The wooden table of an embroidery machine is carried at the rear by the machine's base. Two of these parts, one on each side, make that link.

- Datum: Y from the needle, heights from the table's top.
- Front end: welded to the back of a 30 mm square cross tube, whose rear face is at Y -115.
- Base: two posts with M6 threads at Y 60 and Y 500, seats at Z -48.
- Board: underside at Z -18, rear edge at Y 550. It rests on this part.
- The screws into the posts are tightened before the board goes on.
- Load: someone leaning on the table, 300 N at the front end, without help from the table's front props.
- Painted with the frame it is welded to.
- 300 a year.

Between the post seats and the board there are exactly 30 mm, so a 30 x 30 x 2 mm steel tube fills the height and needs no packing. It is sawn to 645 mm and ends 20 mm short of the board's edge, out of sight.

The screws clamp only the lower wall, through 6.6 mm holes. Above each one a 12 mm hole in the upper wall lets screw head and key through. Clamping both walls would squash the tube.

The front pair of holes lies where the load is highest. Leaning with 300 N at the front end bends the tube over the first post with 300 x 175 = 52,500 N mm. With both holes taken off, the section modulus is about 1,300 mm³, so the stress is about 40 MPa. S235 has ample reserve.

Both sawn ends are deburred before welding.

The part in CadQuery (millimetres):

```python
"""Table bearer. Y counts from the needle, X and Z from the tube's axis, which lies 33 below the table's top."""

import cadquery as cq

TAIL_Y = 550
BEARER, BEARER_WALL, BEARER_X = 30, 2, 285
RUNNER_Y = (-460, -130)
BEARER_POSTS = [(BEARER_X, 60), (BEARER_X, 500)]
EDGE_BREAK = 0.3  # on the cut edges that a hand meets, where a piece is too large to tumble
CLEARANCE = {3: 3.4, 4: 4.5, 5: 5.5, 6: 6.6, 8: 9}


def bearer_bar(size, r):
    """A square bar of the bearer's length, with rounded long edges."""
    start, end = RUNNER_Y[1] + BEARER / 2, TAIL_Y - 20
    return (
        cq.Workplane("XY", origin=(0, start, 0))
        .box(size, end - start, size, centered=(True, False, True))
        .edges("|Y")
        .fillet(r)
    )


posts = [(0, y) for _, y in BEARER_POSTS]

tube = bearer_bar(BEARER, 3).cut(bearer_bar(BEARER - 2 * BEARER_WALL, 3 - BEARER_WALL))
tube = tube.faces("<Y or >Y").edges().chamfer(EDGE_BREAK)

top_holes = (
    cq.Workplane("XY", origin=(0, 0, BEARER / 2))
    .pushPoints(posts)
    .circle(12 / 2)
    .extrude(-BEARER_WALL)
)
bottom_holes = (
    cq.Workplane("XY", origin=(0, 0, -BEARER / 2))
    .pushPoints(posts)
    .circle(CLEARANCE[6] / 2)
    .extrude(BEARER_WALL)
)

result = tube.cut(top_holes).cut(bottom_holes)
```
